An upright wall is needed inside a bench oven's cabinet, between the lagged hot chamber on its left and the control bay on its right. Wiring and electrical parts are mounted on its right face. Dimensions are from the middle of that face, rearward then upward.

- Stands between floor and roof, 422.6 mm apart, and between their front and rear flanges, 395.2 mm apart. It also props the roof.
- The lagging comes within 37 mm of the right face's plane.
- Relay heat sink: two 4.2 mm tapping screws at 39, 75 and 101, 75.
- Terminal strip: two 2.9 mm tapping screws at 40, -45 and 40, -55.
- Three cable grommets for 16 mm holes at 170, -50; 170, 94.5; and 170, 160.
- Cable ties must hold the wiring at 70, -165; -70, -165; -25, -40; 120, -50; 110, 160; and 0, 160.
- Protective earth: four M5 x 12 weld studs at 5, -140; 120, -110; 145, -130; and 55, -105.
- Yearly need: 200.

Everything mounts on the right, so that face stays flat and the four 20 mm flanges fold to the left, where they end 17 mm short of the lagging. The flanges also turn 1.2 mm DC01 sheet into a stiff prop and give the floor and roof something to weld to. The outside size of 395.2 x 422.6 mm fills the space between them.

Laser cutting makes all the holes in the flat sheet. The tapping screws get pilots of 3.2 and 2.3 mm and cut their own threads, which saves nuts on the hot side. Each cable tie has two slots, 8 x 3 mm and 8 mm apart, so the tie loops round a 5 mm bridge and needs no separate base. The earth studs are separate pieces, shot onto the flat face before the sheet is welded in. The sheet is powder coated after that, with the studs' threads masked, since the earth wires need bare metal.

The model, in CadQuery:

```python
"""Partition."""

from math import cos, radians, sin
import cadquery as cq

HEIGHT = 425
SHEET = 1.2
DEPTH = 400
LIP = 20
FOOT_H = 48
AXIS_Z = FOOT_H + HEIGHT / 2
PILOT = 3.2
LIMITER_Z = 355
STRIP_AT = (40, -50)
STRIP_SCREWS = (-5, 5)
RELAY_AT = (70, 75)
SINK_PITCH = 62
GROMMETS = [(170, -50), (170, 160), (170, LIMITER_Z - AXIS_Z)]
TIES = {"mains rear": (70, -165), "mains front": (-70, -165), "panel": (-25, -40), "heater": (120, -50),
        "sensor": (110, 160), "signal": (0, 160)}


def lip(length, height, t):
    """A flange bent up at a radius of t from a floor that ends at x = 0."""
    s, c = sin(radians(45)), cos(radians(45))
    return (
        cq.Workplane("XZ")
        .moveTo(0, 0)
        .threePointArc((2 * t * s, 2 * t * (1 - c)), (2 * t, 2 * t))
        .lineTo(2 * t, height)
        .lineTo(t, height)
        .lineTo(t, 2 * t)
        .threePointArc((t * s, t * (2 - c)), (0, t))
        .close()
        .extrude(length / 2, both=True)
    )


def pan(w, l, height, t=SHEET):
    """A floor with four flanges and relieved corners, by its outside sizes."""
    folded = cq.Workplane("XY").box(w - 4 * t, l - 4 * t, t, centered=(True, True, False))
    for across, along, turn in ((w, l, 0), (l, w, 90)):
        side = lip(along - 4 * t, height, t).translate((across / 2 - 2 * t, 0, 0))
        for angle in (turn, turn + 180):
            folded = folded.union(side.rotate((0, 0, 0), (0, 0, 1), angle))
    return folded


relay_x, relay_y = RELAY_AT
strip_x, strip_y = STRIP_AT

partition = (
    pan(DEPTH - 4 * SHEET, HEIGHT - 2 * SHEET, LIP)
    .rotate((0, 0, 0), (0, 1, 0), 180)
)

cutouts = (
    cq.Workplane("XY")
    .pushPoints(GROMMETS)
    .circle(16 / 2)
    .extrude(-SHEET)
    .pushPoints([(relay_x + u, relay_y) for u in (-SINK_PITCH / 2, SINK_PITCH / 2)])
    .circle(PILOT / 2)
    .extrude(-SHEET)
    .pushPoints([(strip_x, strip_y + v) for v in STRIP_SCREWS])
    .circle(2.3 / 2)
    .extrude(-SHEET)
    .pushPoints([(x, y + v) for x, y in TIES.values() for v in (-4, 4)])
    .slot2D(8, 3)  # bridges for cable ties
    .extrude(-SHEET)
)

result = partition.cut(cutouts)
```
